Job: the front member of a gantry leg, between a stiffening web behind it and a cross plate in front. There are two legs, and one design should fit both: 120 pieces a year.

Datum: the leg's middle line at deck level. The web is 15 thick and stands on that line. It has M6 threads in its front edge at heights 25, 125, 245 and 345, for 12 of screw.

The cross plate lies flat on the front, from height 170 to 410. Its M6 screws stand 18 to either side of the middle line, at heights 195 and 395. Through them each leg takes 7 N·m, tipping forward.

On one leg, cables climb the back. They need three M4 tie saddles, 20 off the middle line toward -y, at heights 107, 187 and 267.

A cable chain passes 33 from the middle line on the inner side, and the deck ends 30 from it on the outer.

The web carries the bending, so this piece works as its flange and as the seat for the cross plate. A plain bar is enough: 15 x 55 x 410, milled from 6061 plate and anodised.

The cross plate's two columns of screws set the width. With 55, each M6 thread's axis lies 9.5 from the edge, while 5.5 remains to the chain and 2.5 to the deck's edge.

The upper two web screws lie under the cross plate, so their heads must vanish. Counterbores 7 deep hide a 6 mm head. That leaves 8 under the head, and an M6 x 20 then reaches the web's 12. All four are alike.

The tipping moment loads the cross plate's screws lightly: 7 N·m over 200 mm is 35 N for a pair.

Both pieces get the saddle holes, though only one leg uses them, so there is a single part to stock.

CAD program (CadQuery, mm):

```python
"""Upright."""

import cadquery as cq


def both(*sizes):
    """Each size to either side of the middle."""
    return sorted(side * size for size in sizes for side in (-1, 1))


def row(pitch, count, middle=0):
    """Evenly spaced places about a middle."""
    return [middle + pitch * (k - (count - 1) / 2) for k in range(count)]


PITCH = {3: 0.5, 4: 0.7, 5: 0.8, 6: 1, 8: 1.25}
CLEARANCE = {3: 3.4, 4: 4.5, 5: 5.5, 6: 6.6, 8: 9}
COUNTERBORE = {3: 6.5, 4: 8, 5: 9.5, 6: 11}
GANTRY_H = 410
GANTRY_T = 15
LEG_Y = 170
LEG_W = 55
GUSSET_SCREW_Z = (25, 125, 245, 345)
CROSS_BASE = 170
CROSS_H = GANTRY_H - CROSS_BASE
CROSS_SCREWS = both(LEG_Y - 18, LEG_Y + 18), (25, CROSS_H - 15)
UPRIGHT_TIES = -20, row(80, 3, 187)


def tapped(m, engaged):
    """Blind tapped hole toward +x for a screw that goes in so far: the thread runs on 1.5 pitches, the drill 2 more."""
    core, thread = (m - PITCH[m]) / 2, engaged + 1.5 * PITCH[m]
    deep = thread + 2 * PITCH[m]
    return (
        cq.Workplane("XY")
        .polyline([(0, 0), (0, m / 2), (thread, m / 2), (thread, core), (deep, core), (deep + 0.6 * core, 0)])
        .close()
        .revolve(360, (0, 0, 0), (1, 0, 0))
    )


outer_face = cq.Workplane("YZ", origin=(GANTRY_T, 0, 0))

upright = (
    cq.Workplane("XY")
    .box(GANTRY_T, LEG_W, GANTRY_H, centered=(False, True, False))
    .copyWorkplane(outer_face)
    .pushPoints([(0, z) for z in GUSSET_SCREW_Z])
    .cboreHole(CLEARANCE[6], COUNTERBORE[6], 7)
    .copyWorkplane(outer_face)
    .pushPoints([(y, CROSS_BASE + z) for y in both(CROSS_SCREWS[0][-1] - LEG_Y) for z in CROSS_SCREWS[1]])
    .hole(6)  # M6
)

tie_y, tie_zs = UPRIGHT_TIES
tie_hole = tapped(4, 6)
for z in tie_zs:
    upright = upright.cut(tie_hole.translate((0, tie_y, z)))

result = upright
```
